Springs throw this shaft a quarter turn either way to operate a changeover switch. Positions are from its rear end.

- Rear bush: 10 mm bore, from 0 to 8.6 mm.
- Front end: lies 18 mm deep in a handle socket with a 10 mm bore, which runs in a bush centred at 166.6 mm. The shaft ends at 158 mm.
- Six hubs and gears, all with 10 mm bores, slide on from both ends. Each is driven by a 4 mm cross pin, at 23.8, 35.7, 61, 76, 94 and 111 mm, all parallel.
- A seventh 4 mm pin, at 142.7 mm and at right angles to the others, lets the socket turn the shaft.
- Worst load: a throw may end with 15 N m on a stop arm at 69.5 mm, pinned at 76 mm. Its buffer sits 12 mm from the axis and pushes at right angles to the arm's pin.
- About 4,200 throws in its life, in both directions.

The stop decides the material. 15 N m on a 12 mm lever is 1,250 N, and between bushes 162 mm apart that makes about 49 N m of bending. At the arm's pin hole the shaft sees about 530 MPa, before the hole's notch effect, and it reverses. So it is cut from 42CrMo4 bar that is sold hardened and tempered to 1,100 MPa; no heat treatment follows to bend it.

The hole at the arm lies along the neutral fibre when the buffer pushes, so it costs little strength there.

One diameter runs from end to end, so hubs can slide on from either side and the shaft can be ground centreless. It is 9.96 mm, which leaves 0.04 mm in the 10 mm bush.

The seven holes are drilled and reamed in one jig to 3.98 mm, so 4 mm dowels press in. Chamfers of 0.5 mm lead the hubs on.

The part in OpenSCAD (millimetres):

```openscad
// Main shaft.

$fn = 96;

SHEET = 1.5;
STUD_H = 13;
PLATE_T = 2.5;
PLATE_W = SHEET + STUD_H + PLATE_T;
BASE_T = 3;
BACK_W = PLATE_W + BASE_T;
CELL_D = 78;
CAP_H = 12;
DECK = CELL_D + CAP_H;
ROTOR_WS = [BACK_W + DECK + CELL_D / 2, BACK_W + CELL_D / 2];  // mains in front, generator behind
CASE_D = DECK + CELL_D;
CASE_W = BACK_W + CASE_D / 2;
SHAFT_D = 10;
SHAFT_WS = [18, 176];
SHAFT_CHAMFER = 0.5;
PIN_D = 4;
RUNNING = 0.04;
PIN_SEAT = PIN_D - 0.02;
END_PLAY = 0.1;
PINION_PIN = 20;
STAR_PIN = 8;
HUB_PIN = 7;
GEAR_W = 26.7;
GEAR_T = 8;
DRIVER_W = GEAR_W + GEAR_T + END_PLAY;
ARM_W = 84.5;
ARM_PIN = 9.5;
CENTRING_PIN_WS = [160.7, 166.5];
GEAR_PLATE_W = 42;
GEAR_PLATE_T = 3;
DECK_W = GEAR_PLATE_W + GEAR_PLATE_T;
MICRO = [20, 10, 6.4];
FINGER_T = 3;
FINGER_W = DECK_W + MICRO[2] / 2;

POSITION_CAM_W = FINGER_W - FINGER_T / 2;
GEAR_PIN_WS = [ROTOR_WS[0] - PINION_PIN, ROTOR_WS[1] + PINION_PIN];
HUB_PIN_WS = [CASE_W + STAR_PIN, DRIVER_W + HUB_PIN, POSITION_CAM_W + HUB_PIN, ARM_W + ARM_PIN];
SHAFT_PIN_WS = concat(GEAR_PIN_WS, HUB_PIN_WS);

start = SHAFT_WS[0];
end = SHAFT_WS[1];

module chamfered_rod(r, h, c) {
    rotate_extrude()
        polygon([[0, 0], [r - c, 0], [r, c], [r, h - c], [r - c, h], [0, h]]);
}

module pin_hole() {
    cylinder(d = PIN_SEAT, h = 2 * SHAFT_D, center = true);
}

difference() {
    chamfered_rod((SHAFT_D - RUNNING) / 2, end - start, SHAFT_CHAMFER);
    for (w = SHAFT_PIN_WS)
        translate([0, 0, w - start]) rotate([0, 90, 0]) pin_hole();
    translate([0, 0, CENTRING_PIN_WS[0] - start]) rotate([90, 0, 0]) pin_hole();
}
```
